Four of these fasteners hold an outdoor inlet's nylon shroud to its nylon flange, 16,000 a year, and the joint has to stay tight although nylon creeps. Depths run back from the inner edge of the shroud collar's front face, which falls by 0.4 mm out to the nut: a channel 7.2 mm wide with its floor at 1.2 mm, then a hole of about 5.55 mm to 4 mm, where the flange begins. The flange has an 8 mm seat to 6 mm for a 5.5 x 1.5 mm O-ring, then a 6.1 mm hole to a washer face at 11.5 mm. An M4 x 6 screw with a 0.8 mm washer comes from behind, tightened to 1.2 N m. Someone leaning on the connector adds about 290 N of tension to the 190 N from the housing's O-ring, and water must not get through along the thread.

If the screw clamped nylon, its preload would creep away. So the nut's shank runs through both pieces and ends at 11.45 mm, 0.05 short of the washer face. The screw draws the nylon up by that much and then seats its washer on steel.

The head is 7 mm square and 1.2 mm thick; it sits in the channel, which stops it turning. It bears on 24 mm2, so 480 N presses with 20 MPa. The 5.6 mm shank is a press fit in the collar, and a slim lead-in at its end, 0.15 by 0.5 mm, eases it through the O-ring.

The hole is blind: drilled 8.6 mm deep and threaded for 6.5, of which the screw uses about 5. Water can't pass it.

It stands outdoors, so I use stainless steel 304, cold headed from wire, then drilled and tapped.

CAD program (build123d, mm):

```python
"""Blind nut. z runs forward from the head's underside, which lies at the brief's depth of 1.2 mm.

COLLAR_Z and WASHER_Z are heights above the flange's back and serve only to find the shank's length.
"""

from build123d import *

COLLAR_Z = 16
NUT_W = 7
NUT_MARK_D = 4.5
NUT_MARK_H = 0.1
NUT_HEAD, NUT_D, NUT_M, NUT_DRILL, NUT_DEPTH, NUT_THREAD = 1.2, 5.6, 4, 3.3, 8.6, 6.5
NUT_CHAMFER, NUT_LEAD = 0.15, 0.5  # lead-in for the seal
WASHER_Z = 4.5
NIP = 0.05  # the screw draws the nylon up by this much, then clamps its washer on the nut's end
NUT_L = COLLAR_Z - NUT_HEAD - WASHER_Z - NIP
UP, DOWN = (Align.CENTER, Align.CENTER, Align.MIN), (Align.CENTER, Align.CENTER, Align.MAX)


def drilled(d, depth):
    """A blind hole along +z that ends in the drill's point."""
    with BuildSketch(Plane.XZ) as half:
        Polygon((0, 0), (d / 2, 0), (d / 2, depth), (0, depth + 0.3 * d), align=None)
    add(Solid.revolve(half.sketch.face(), 360, Axis.Z), mode=Mode.SUBTRACT)


with BuildPart() as nut:
    with BuildSketch():
        RectangleRounded(NUT_W, NUT_W, 0.5)
    extrude(amount=NUT_HEAD)
    with Locations((0, 0, NUT_HEAD)):  # the heading punch's mark
        Cylinder(NUT_MARK_D / 2, NUT_MARK_H, align=DOWN, mode=Mode.SUBTRACT)
    Cylinder(NUT_D / 2, NUT_L, align=DOWN)
    chamfer(nut.edges().sort_by(Axis.Z)[0], NUT_CHAMFER, NUT_LEAD, reference=nut.faces().sort_by(Axis.Z)[0])
    with Locations((0, 0, -NUT_L)):
        Cylinder(NUT_M / 2, NUT_THREAD, align=UP, mode=Mode.SUBTRACT)
        drilled(NUT_DRILL, NUT_DEPTH)

result = nut.part
```
